This is the pull handle of a 1.2 kg plug-in power module. It rests folded across the fan's outlet and swings out for pulling.

Datum: midway between two upright hinge pins, on their common axis. The pins are 2 mm thick and sit in two posts at 16 mm above and below. Each post is 6.5 across and has a slot 2.2 wide, which is open to the front and to both sides. The slot's floor lies 3.2 behind the pin axis, and the post ends 3 in front of it, with a 0.5 chamfer round that end.

When folded, the handle points right. The fan's wire guard is 8.5 behind the axis, and nothing may stand more than 9 in front of it. The module's top edge is 20 above the datum and its bottom edge 21.4 below.

It must stop by itself a little past a quarter turn, and a finger must fit through. The pull is 80 N at the bar, by hand, indoors. We need 20,000 a year.

At this volume a U in die-cast zinc, chromed, needs little work after casting. It parts in its own plane, so no slides are needed. The pin holes run across the draw and are drilled, at 2.1 mm.

The legs are 6 mm wide and 5.4 mm thick, and the bar is 7 mm wide. Swung out, the opening is 26 mm between the legs and 18 mm from posts to bar, enough for one finger. With 80 N in mid-bar the moment is at most 80 x 32 / 4 = 640 Nmm. Even counted as an ellipse the section has 26 mm³, so about 25 MPa.

Each leg ends in a tongue 2 mm thick for the 2.2 mm slot. The tongue's end is 3 mm behind the pin and clears the slot's floor. One of its corners is rounded and swings past; the other is square, 4 mm from the axis, and lands on the floor at 94°. Folded, the tongue's side rests on the floor's rim with the bar 8° toward the fan, still clear of the guard.

The model, in CadQuery:

```python
"""Handle. The pins' axis is y, and the legs point along x."""

import cadquery as cq

FAN_P = 32
PIN_D = 2
PIN_IN = 3
PLAY = 0.1
REACH, LEG_W, BAR_W, HANDLE_T, SHOULDER, TONGUE = 28, 6, 7, 5.4, 4.1, 2

outer, inner = FAN_P / 2 + LEG_W / 2, FAN_P / 2 - LEG_W / 2

gap = (
    cq.Workplane("XY", origin=(SHOULDER, 0, 0))
    .box(REACH - BAR_W - SHOULDER, 2 * inner, HANDLE_T, centered=(False, True, True))
    .edges("|Z and >X")
    .fillet(2)
)
handle = (
    cq.Workplane("XY", origin=(SHOULDER, 0, 0))
    .box(REACH - SHOULDER, 2 * outer, HANDLE_T, centered=(False, True, True))
    .edges("|Z and >X")
    .fillet(7.5)
    .cut(gap)
    .faces("|Z")
    .edges("not <X")
    .fillet((LEG_W - TONGUE) / 2 - 0.1)
)

# the tongues; their square heels are the stop
tongue = (
    cq.Workplane("XY", origin=(-PIN_IN, 0, 0))
    .box(PIN_IN + SHOULDER, TONGUE, HANDLE_T, centered=(False, True, True))
    .edges("|Y and <X and <Z")
    .fillet(2.6)
    .cut(cq.Workplane("XZ").circle((PIN_D + PLAY) / 2).extrude(TONGUE, both=True))
)
for y in (FAN_P / 2, -FAN_P / 2):
    handle = handle.union(tongue.translate((0, y, 0)))

result = handle
```
